Where a cable bundle enters a robot's turning waist from below, it must be held, so that its twist doesn't reach the plugs further on.

- The bundle is 44 mm thick and hangs on the waist's axis. Above the holder it twists up to half a turn either way.
- It comes out of an 80 mm steel pipe that turns. The pipe ends 4 mm below a flat, fixed iron face.
- Keep at least 10 mm below the pipe's end.
- The fixed face has one M5 thread, 10 mm deep, 70 mm from the axis.
- A 4.8 mm cable tie fastens the bundle, and has to press on the cables themselves.
- Pull along the bundle: 20 N.
- No sharp edges against the cables. Dry, indoors.
- 20 pieces a year.

Twenty a year don't justify a mould, and the shape is a shell, an arm and a post in one. It is printed in black PA12, which is tough and kind to cable sheaths.

The shell has the bundle's 22 mm radius but covers only half of it. The tie runs round the outside of the shell and then over the bare cables, which it presses home. The wall is 5 mm at the middle and thins to 2.4 mm at the rims. Left square, the shell's inner edges would chafe the cables at both ends and along both rims. They are rounded to 1 mm, and so are the short edges across the rims' ends.

A 23 mm post on the M5 screw carries a 5 mm arm, whose near side is 18 mm from the iron face. That is 14 mm below the turning pipe. The shell stands 9 mm beyond the arm, room for the tie.

The arm widens from 12 mm at the screw to about 31 mm where it meets the shell. Beside the post it is 14.8 mm wide, and 20 N at 63 mm gives about 20 MPa, under half of what PA12 bears.

The model, in CadQuery:

```python
"""Waist saddle, drawn upside down: z = 0 is the iron face and z points down from it, along the waist's axis."""

import math
import cadquery as cq

M5_CLEAR = 5.5
SADDLES, SADDLE_POST, SADDLE_HIGH, SADDLE_WALL = {"Waist": (22, 70), "Swivel": (14, 50), "Roll": (8.5, 36)}, 23, 32, 5  # radius of the bundle, and reach to the screw

name = "Waist"

(r, reach), under = SADDLES[name], SADDLE_POST - SADDLE_WALL

half = cq.Workplane("XY").box(4 * r, 4 * r, SADDLE_HIGH, centered=(False, True, False))
arm = (
    cq.Workplane("XY", origin=(0, 0, under))
    .polyline([(r / 2, -0.8 * r), (reach, -6), (reach, 6), (r / 2, 0.8 * r)])
    .close()
    .extrude(SADDLE_WALL)
)
post = cq.Workplane("XY").moveTo(reach, 0).circle(7).extrude(SADDLE_POST)
screw = cq.Workplane("XY").moveTo(reach, 0).circle(M5_CLEAR / 2).extrude(SADDLE_POST)
bore = cq.Workplane("XY").circle(r).extrude(SADDLE_HIGH)

saddle = (
    cq.Workplane("XY", origin=(SADDLE_WALL / 2, 0, under))
    .circle(r + SADDLE_WALL / 2)
    .extrude(SADDLE_HIGH - under)
    .intersect(half)
    .union(arm)
    .union(post)
    .cut(screw)
    .cut(bore)
)

result = (
    saddle.edges()
    .filter(lambda e: any(abs(math.hypot(v.X, v.Y) - r) < 0.01 for v in e.Vertices()))
    .fillet(1)  # all edges that meet the bore; square ones would chafe the cables
)
```
